A robot hand has to be mounted on an arm's tool face, and come off again without disturbing the bolts in that face. Heights are from the tool face, angles about its axis.

- Tool face: 56 mm across; six M4 threads, 5 mm deep, on a 49 mm circle from 0°; a pilot recess 31.5 mm wide and 2 mm deep; a 3 mm dowel at 20 mm radius and 90°, standing 3 mm proud.
- Hand: a 34 mm spigot whose end sits at 14 mm. It has radial M3 threads at height 21 mm, at 90°, 210° and 330°, and a 3.1 mm dowel hole at 13.5 mm radius and 0°.
- The hand's shell, 42 mm across, begins at 28.3 mm.
- Load: 10 N sideways on each of four fingertips, 197 mm out.
- Painted to match the arm; 100 a year.

Two round fits on one axis make this a turned part. I take 6061, which machines well and is strong enough here.

A 31.46 mm pilot centres it on the tool face. The body is 56 mm across for 12 mm, then tapers to 41 mm at 28 mm, just short of the hand's shell. The M4 bolts sit on the 12 mm step in flutes 7.6 mm wide, which clear their 7 mm heads and leave 3.7 mm of wall to the bore. A 16 mm bolt so reaches 4 mm into the thread.

The hand enters a 34 mm bore down to a seat at 14 mm, clocked by a reamed dowel hole. Three countersunk M3 screws hold it from the side, midway between the flutes, in wells 7 mm wide. Each countersink's cone ends inside its well: flared on to 9.3 mm, it would leave an undercut that no plain countersink can reach. The fingertips' 40 N at 176 mm gives 7 N m. Three screws 120° apart resist it with a lever of 25.5 mm, so the worst one takes about 280 N even without help from the spigot, still little for an M3. A 20 mm pocket below the seat saves weight. Paint would fill the 0.04 mm of play, so I have the pilot, the bore, both seating faces and the dowel holes masked.

CAD program (build123d, mm):

```python
"""Wrist adapter. Tapers from the flange to the hand; its bolts stand in flutes.

Painted, with the pilot, the bore, both seating faces and the dowel holes masked.
"""

import math
from build123d import *

FIT = 0.04  # play of the pilot in its recess, taken off the pilot's diameter
LEAD_IN = 0.4
CLEARANCE = {2: 2.3, 2.5: 2.8, 3: 3.4, 4: 4.5, 5: 5.5}
SUNK_HEAD = 2.24  # times the thread
SUNK_BELOW = 0.2  # a countersunk head under a round face
TOOL_BOLT_R = 24.5
TOOL_PILOT = 31.5
TOOL_PILOT_DEPTH = 2
TOOL_PIN_R = 20
ADAPTER_L = 28
ADAPTER_R = (28, 20.5)
ADAPTER_SEAT = 12
ADAPTER_SCREW_Z = 21
COUPLING_D = 34
COUPLING_Z = (14, 26.5)
ADAPTER_SCREWS, ADAPTER_POCKET, HAND_DOWEL_R, ADAPTER_FLUTE, ADAPTER_WELL = (90, 210, 330), (20, 2), 13.5, 7.6, 7


def polar(r, angle, z=0.0):
    return Vector(r * math.cos(math.radians(angle)), r * math.sin(math.radians(angle)), z)


def angles(count, start=0.0):
    return [start + 360 * k / count for k in range(count)]


def profile(points, plane=Plane.XZ):
    """A half section (r, z) to revolve."""
    return Face(Wire.make_polygon([plane.from_local_coords(p) for p in points]))


def hole(at, along, d, depth, **more):
    """A drilled hole; more: countersink, ream."""
    return dict(at=Vector(at), along=Vector(along).normalized(), d=d, depth=depth, **more)


def reamed(at, along, d, depth):
    return hole(at, along, round(d - 0.2, 1), depth, ream=d)


def sunk(at, along, thread, depth):
    return hole(at, along, CLEARANCE[thread], depth, countersink=SUNK_HEAD * thread)


def drill(holes):
    """Cuts the holes in the part that is being built."""
    cutters = []
    for h in holes:
        r, depth = h.get("ream", h["d"]) / 2, h["depth"]
        if "tap" in h:
            mouth = [(h["tap"] / 2, -0.3), (h["tap"] / 2, h["tap_depth"]), (r, h["tap_depth"])]
        elif "countersink" in h:
            mouth = [(h["countersink"] / 2 + 0.1, -0.1), (r, h["countersink"] / 2 - r)]  # the cone stays within its well
        else:
            mouth = [(r, -0.3)]
        point = 0 if h.get("flat") else 0.6 * r
        cutter = Solid.revolve(profile([(0, mouth[0][1]), *mouth, (r, depth), (0, depth + point)]), 360, Axis.Z)
        cutters.append(Plane(h["at"], z_dir=h["along"]) * cutter)
    add(cutters, mode=Mode.SUBTRACT)


UP, DOWN = Vector(0, 0, 1), Vector(0, 0, -1)


def adapter_section():
    pilot, bore, c, z = (TOOL_PILOT - FIT) / 2, COUPLING_D / 2, LEAD_IN, 0.3 - TOOL_PILOT_DEPTH
    (rim, neck), (pocket, floor) = ADAPTER_R, ADAPTER_POCKET
    return [(0, z), (pilot - c, z), (pilot, z + c), (pilot, 0), (rim - c, 0), (rim, c), (rim, ADAPTER_SEAT), (neck, ADAPTER_L),
            (bore + c, ADAPTER_L), (bore, ADAPTER_L - c), (bore, COUPLING_Z[0]), (pocket / 2, COUPLING_Z[0]), (pocket / 2, floor), (0, floor)]


def adapter_holes():
    rim, head = ADAPTER_R[0] - 2, ADAPTER_R[1] - SUNK_BELOW
    return [*[hole(polar(TOOL_BOLT_R, a, ADAPTER_SEAT), DOWN, CLEARANCE[4], ADAPTER_SEAT + 0.2) for a in angles(6)],
            hole(polar(TOOL_PIN_R, 90), UP, 3.1, 4), reamed((HAND_DOWEL_R, 0, COUPLING_Z[0]), DOWN, 3, 7),
            *[hole(polar(rim, a, ADAPTER_SCREW_Z), polar(-1, a), ADAPTER_WELL, rim - head) for a in ADAPTER_SCREWS],
            *[sunk(polar(head, a, ADAPTER_SCREW_Z), polar(-1, a), 3, 4) for a in ADAPTER_SCREWS]]


with BuildPart() as adapter:
    revolve(profile(adapter_section()))
    with BuildSketch(Plane.XY.offset(ADAPTER_SEAT)), PolarLocations(TOOL_BOLT_R + 5, 6):
        SlotCenterToCenter(10, ADAPTER_FLUTE)
    extrude(amount=ADAPTER_L, mode=Mode.SUBTRACT)
    drill(adapter_holes())

result = adapter.part
```
